The infrared receiver of a window cleaning robot sits under its white top cover, below a round opening of 14 mm. We need a dark trim piece that closes this opening, lets the remote's signal through and looks deliberate: a band across that end of the robot, not a patch.

Measure from the centre of the cover. The opening is at x 106.5, y 0. The top is a flat rounded square, 237 mm across, with its corners struck about x, y = ±106.5 and a small rounding along its edge. The wall is 2 mm thick, and the cover will get a shallow seat to suit your outline. The piece carries no load, but it is wiped, rained on and stands in the sun. Build 30,000 a year.

A flat piece in plain view needs no mould: I cut it from smoked polycarbonate sheet on a steel-rule die. The sheet looks black and still passes infrared.

The band runs from x 96 to x 117, 21 mm wide, and is 234 mm long. It laps the 14 mm opening by 3.5 mm on each side along x, which leaves room for adhesive all round. Its outer edge stays 1.5 mm inside the cover's outline. The two outer corners have a radius of 10.5 mm about the same centres as the cover's corners, so the border keeps one width round the bend.

At 0.5 mm thick it needs a seat of only 0.5 mm, and 1.5 mm of the cover's wall remains under it.

The part in OpenSCAD (millimetres):

```openscad
// Stripe. Smoked strip that lets the remote's infrared through to the receiver.

$fn = 96;

corner_centre = 106.5;  // every outline's corners are struck about this point
stripe_x = 96;
stripe_half = 117;
stripe_t = 0.5;

module stripe_outline() {
    corner_r = stripe_half - corner_centre;
    hull() {
        translate([stripe_x, -stripe_half])
            square([corner_centre - stripe_x, 2 * stripe_half]);
        for (y = [-corner_centre, corner_centre])
            translate([corner_centre, y])
                circle(corner_r);
    }
}

linear_extrude(stripe_t)
    stripe_outline();
```
